Upper half of the fan housing in a robot vacuum cleaner, 200,000 a year. Origin: fan axis at floor level, y forward, mm.

- Lower half: flat face at z22. Its locating lip follows a scroll: radius 31 about (−2.5,0) in front, radius 27 about (1.5,0) behind, and a duct from x−33.5 to x−13, back to y−38.5.
- Screws, 2.6: (23.5,26), (−28.5,26), (24.5,−23), (−39,−22).
- Impeller: radius 25, 12,000 rpm, hub top z36.5. A ring on its shroud, radius 21.8 to 22.8, stands from z34.5 to z36.8. Vanes inside the ring end at z33.3.
- Above: a floor with its underside at z40.5 and a 38 mm air inlet; a foam ring 52/40×2 seals between.
- Suction up to 500 Pa; little air may leak back to the inlet.
- With the dust container out, a 5.6 mm child's finger must not reach the impeller.

The scroll's outline comes from the lower half, so the free choices are the roof, the inlet and the way leakage is kept down. The part is an ABS moulding with 1.6 mm walls, parted at its rim. Its top lies at z 39.1, which squeezes the 2 mm foam ring to 1.4.

Air would return from the scroll to the inlet over the shroud. Two lips hang from the roof, one on each side of the impeller's ring, with radial gaps of 0.4 mm. The ends keep at least 0.7 mm, since height varies more than radius.

The 38 mm inlet is crossed by six bars and two rings at 8.5 and 14 mm radius. The radial gaps are 4.3 to 4.4 mm at their narrowest, so the finger stops there. The guard is moulded in one with the cover, and cannot be left off. Its underside stays 1 mm above the impeller's hub, and its bars end 0.4 mm under the floor above.

The model, in CadQuery:

```python
"""Blower cover."""

from math import atan2, degrees, radians, sqrt, tan
import cadquery as cq

WALL, THIN, DRAFT = 1.6, 1.2, 1
INLET_R = 19
CLEAR_R = 1.45
EAR_R = 3.8
SHROUD_TOP = 34.5
SHROUD_R = 21.8
SEAL_RING_T, LABYRINTH_GAP, LABYRINTH_END_GAP = 1, 0.4, 0.7
SCROLL_X, SCROLL_R, TONGUE_R, DUCT_W, DUCT_L = -2.5, 31, 27, 20.5, 38.5
CASING_Z = 20.4
SCROLL_TOP = 39.1
SCROLL_Z = CASING_Z + WALL
BLOWER_SCREWS = [(23.5, 26), (-28.5, 26), (24.5, -23), (-39, -22)]
GUARD_BARS, GUARD_H, GUARD_HUB_R, GUARD_RINGS = 6, 2.6, 3.6, (8.5, 14)


def turned(*corners):
    """Revolves a profile of (radius, z) corners about the z axis."""
    return cq.Workplane("XZ").polyline(corners).close().revolve(360, (0, 0), (0, 1))


def post(radius, z0, z1):
    """A round boss or hole from z0 to z1, narrowing toward z1."""
    return turned((0, z0), (radius, z0), (radius - abs(z1 - z0) * tan(radians(DRAFT)), z1), (0, z1))


def scroll_plan(grow=0.0):
    """Two half circles that widen anticlockwise from the tongue, and the duct to the rear."""
    wide, narrow = SCROLL_R + grow, TONGUE_R + grow
    centre, left, end = SCROLL_X + SCROLL_R - TONGUE_R, SCROLL_X - wide, -DUCT_L - grow
    right = SCROLL_X - SCROLL_R + DUCT_W + grow
    corner, tip = 2.5 + grow, 2.2 - grow
    # the tongue's rounding touches the duct wall and the narrow half circle
    tip_x = right + tip
    tip_y = -sqrt((narrow + tip) ** 2 - (centre - tip_x) ** 2)
    share = narrow / (narrow + tip)
    tongue = (centre + (tip_x - centre) * share, tip_y * share)
    return (
        cq.Workplane("XY", origin=(0, 0, SCROLL_Z))
        .moveTo(*tongue)
        .threePointArc((centre, -narrow), (centre + narrow, 0))
        .threePointArc((SCROLL_X, wide), (left, 0))
        .lineTo(left, end + corner)
        .tangentArcPoint((left + corner, end), relative=False)
        .lineTo(right - corner, end)
        .tangentArcPoint((right, end + corner), relative=False)
        .lineTo(right, tip_y)
        .tangentArcPoint(tongue, relative=False)
        .close()
    )


def blower_ear(x, y):
    """A lug round a screw, which runs toward the scroll."""
    aim_y = y if x < SCROLL_X - SCROLL_R else 0
    return (
        cq.Workplane("XY", origin=(x, y, SCROLL_Z))
        .transformed(rotate=(0, 0, degrees(atan2(aim_y - y, -x))))
        .center(2.5, 0)
        .slot2D(5 + 2 * EAR_R, 2 * EAR_R)
        .extrude(WALL)
    )


def make_guard(z):
    """The finger guard, standing on height z."""
    guard = post(GUARD_HUB_R, z, z + GUARD_H).cut(post(GUARD_HUB_R - 1.4, z + GUARD_H, z + THIN))
    bars = (
        cq.Workplane("XY", origin=(0, 0, z))
        .polarArray((INLET_R + GUARD_HUB_R) / 2, 0, 360, GUARD_BARS)
        .rect(INLET_R - GUARD_HUB_R + 1.7, 1.4)
        .extrude(GUARD_H, taper=DRAFT)
    )
    guard = guard.union(bars)
    for r in GUARD_RINGS:
        guard = guard.union(
            turned(
                (r - THIN / 2, z),
                (r + THIN / 2, z),
                (r + THIN / 2 - 0.05, z + WALL),
                (r - THIN / 2 + 0.05, z + WALL),
            )
        )
    return guard


def make_blower_cover():
    roof = SCROLL_TOP - WALL
    cover = (
        scroll_plan(WALL)
        .extrude(SCROLL_TOP - SCROLL_Z, taper=DRAFT)
        .faces(">Z")
        .edges()
        .fillet(1.5)
    )
    for x, y in BLOWER_SCREWS:
        cover = cover.union(blower_ear(x, y))
    cover = cover.cut(scroll_plan().extrude(roof - SCROLL_Z, taper=DRAFT))
    inlet = turned(
        (0, SCROLL_TOP), (INLET_R + 0.8, SCROLL_TOP), (INLET_R, SCROLL_TOP - 0.8), (INLET_R, roof), (0, roof)
    )
    cover = cover.cut(inlet)
    # labyrinth: the impeller's ring runs between two lips, so that little air returns from the scroll to the inlet
    for inner, low in (
        (SHROUD_R - LABYRINTH_GAP - THIN, SHROUD_TOP - 0.3),
        (SHROUD_R + SEAL_RING_T + LABYRINTH_GAP, SHROUD_TOP + LABYRINTH_END_GAP),
    ):
        cover = cover.union(
            turned((inner, roof), (inner + THIN, roof), (inner + THIN - 0.04, low), (inner + 0.04, low))
        )
    # finger guard, for when the dust box is out; no gap passes the 5.6 mm child's finger of IEC 61032
    cover = cover.union(make_guard(roof))
    for x, y in BLOWER_SCREWS:
        cover = cover.cut(post(CLEAR_R, SCROLL_Z, SCROLL_Z + WALL).translate((x, y, 0)))
    return cover


result = make_blower_cover()
```
